The encoder at the back of a servo motor has to be closed in against coolant spray and chips (IP65). Take the joint face on the motor's rear shield as datum. The shield offers a 68 mm bore, 6.5 mm deep, and four M4 threads on an 86 mm circle. The encoder's ears, 59.4 mm across, lie inside that bore. Its 44 mm body and plug reach 23.5 mm behind the datum, and a loop of its lead reaches 43 mm.

A receptacle with a 26 mm square flange, a 15.6 mm tail and M3 screws on a 19 mm square sits on one side, midway between two of the M4 threads. Its gasket face is 36 mm from the motor's axis, centred 25.5 mm behind the datum. Nothing may stand more than 65 mm behind the datum. We need 20,000 a year.

A closed cup with screw ears and a connector pad suits die casting, here in A380 aluminium. The inside narrows from 61 mm at the mouth to 58.4 mm at the floor, so the core draws out. The mouth clears the encoder's ears by about 0.7 mm a side. The 3 mm floor lies 46.5 mm behind the datum, which leaves 3.5 mm beyond the lead.

Casting accuracy won't seal, so the spigot is turned to 67.96 mm. It is 5.5 mm long and stops 1 mm short of the bore's floor. Its groove takes a 1.5 mm O-ring at 20% squeeze.

Draft would leave the connector pad tilted, so it is milled flat at 36 mm from the axis. Its M3 threads are blind, 4 mm deep, with about 2 mm of metal behind the drilled holes, so no screw opens a leak. Four ears with 4.5 mm holes take the M4 screws.

The part in CadQuery (millimetres):

```python
"""Encoder cover. z runs from the outside of its closed end toward the motor; the joint face, the brief's datum, lies at z = 49.5."""

import cadquery as cq

STOCK = 0.6  # machining stock on the die castings
LEAD_IN = 0.5
PITCH = {3: 0.5, 4: 0.7, 5: 0.8, 6: 1.0}
CLEAR = {3: 3.4, 4: 4.5, 5: 5.5}
FRAME = 130
FLANGE_T = 14
BODY_L, HOUSING_L, REAR_T = 166, 92, 10.5
HOUSING_Z = BODY_L - FLANGE_T - HOUSING_L
COVER_H = HOUSING_Z - REAR_T
SPIGOT_FIT = 0.04
SPIGOT_L = 5.5
GLAND_W = 2.1
GLAND_DEPTH = 1.2
GLAND_AT = 1.9
COVER_D, COVER_BORE, COVER_FLOOR, COVER_FLANGE_D, COVER_FLANGE_T, COVER_PCD = 68, 61, 3, 76, 4, 86
PAD, PAD_Y, PAD_Z, PAD_PITCH, PAD_HOLE_D = 28, -36, 24, 19, 16  # encoder receptacle
PAD_THREAD = 4


def turned(points):
    """A half section in radius and z, revolved about Z."""
    return cq.Workplane("XZ").polyline(points).close().revolve()


def tapped(body, size, depth):
    """Blind threads in the pad's square of holes, with the tap drill's run-on."""
    return (
        body.rarray(PAD_PITCH, PAD_PITCH, 2, 2)
        .hole(size, depth)
        .rarray(PAD_PITCH, PAD_PITCH, 2, 2)
        .hole(size - PITCH[size], depth + 2 * PITCH[size])
    )


def spigot_line(d):
    """Radius and distance from the shoulder along a spigot with its O-ring groove, for a bore of d."""
    r, root = (d - SPIGOT_FIT) / 2, d / 2 - GLAND_DEPTH
    return [(r, 0), (r, GLAND_AT), (root, GLAND_AT), (root, GLAND_AT + GLAND_W), (r, GLAND_AT + GLAND_W), (r, SPIGOT_L - LEAD_IN), (r - LEAD_IN, SPIGOT_L)]


def encoder_cover_casting():
    r, flange, neck, parting, end = COVER_D / 2, COVER_FLANGE_D / 2, COVER_H - COVER_FLANGE_T, COVER_H + STOCK, COVER_H + SPIGOT_L + STOCK
    shell = (
        turned([(0, 0), (r - 1.2, 0), (r, neck), (flange - 0.2, neck), (flange, parting), (r + STOCK, parting), (r + STOCK - 0.2, end), (0, end)])
        .faces("<Z")
        .edges()
        .fillet(3)
    )
    ears = (
        cq.Workplane("XY", origin=(0, 0, parting))
        .polarArray(COVER_PCD / 2 - 5, 45, 360, 4)
        .slot2D(20, 10)
        .extrude(neck - parting, taper=2)
    )
    pad = (
        cq.Workplane("XY", origin=(0, PAD_Y - 1.5 + 8, parting))
        .placeSketch(cq.Sketch().rect(PAD + 2, 16).vertices().fillet(2))
        .extrude(PAD_Z - PAD / 2 - 1 - parting, taper=1.2)
    )
    bore = (
        turned([(0, COVER_FLOOR), (COVER_BORE / 2 - 1.3, COVER_FLOOR), (COVER_BORE / 2, end), (0, end)])
        .faces("<Z")
        .edges()
        .fillet(2)
    )
    return shell.union(ears).union(pad).cut(bore)


cover = encoder_cover_casting().cut(
    turned([(FRAME / 2, COVER_H), *[(r, COVER_H + h) for r, h in spigot_line(COVER_D)], (0, COVER_H + SPIGOT_L), (0, COVER_H + 10), (FRAME / 2, COVER_H + 10)])
)
cover = (
    cover.copyWorkplane(cq.Workplane("XY", origin=(0, 0, COVER_H)))
    .polarArray(COVER_PCD / 2, 45, 360, 4)
    .hole(CLEAR[4], COVER_FLANGE_T)
)

pad_plane = cq.Workplane("XZ", origin=(0, PAD_Y, PAD_Z))
cover = cover.cut(pad_plane.rect(2 * PAD, PAD + 4).extrude(5))
cover = (
    cover.copyWorkplane(cq.Workplane("XZ", origin=(0, PAD_Y, PAD_Z)))
    .pushPoints([(0, 0)])
    .hole(PAD_HOLE_D, 12)
)
cover = tapped(cover, 3, PAD_THREAD)

result = cover
```
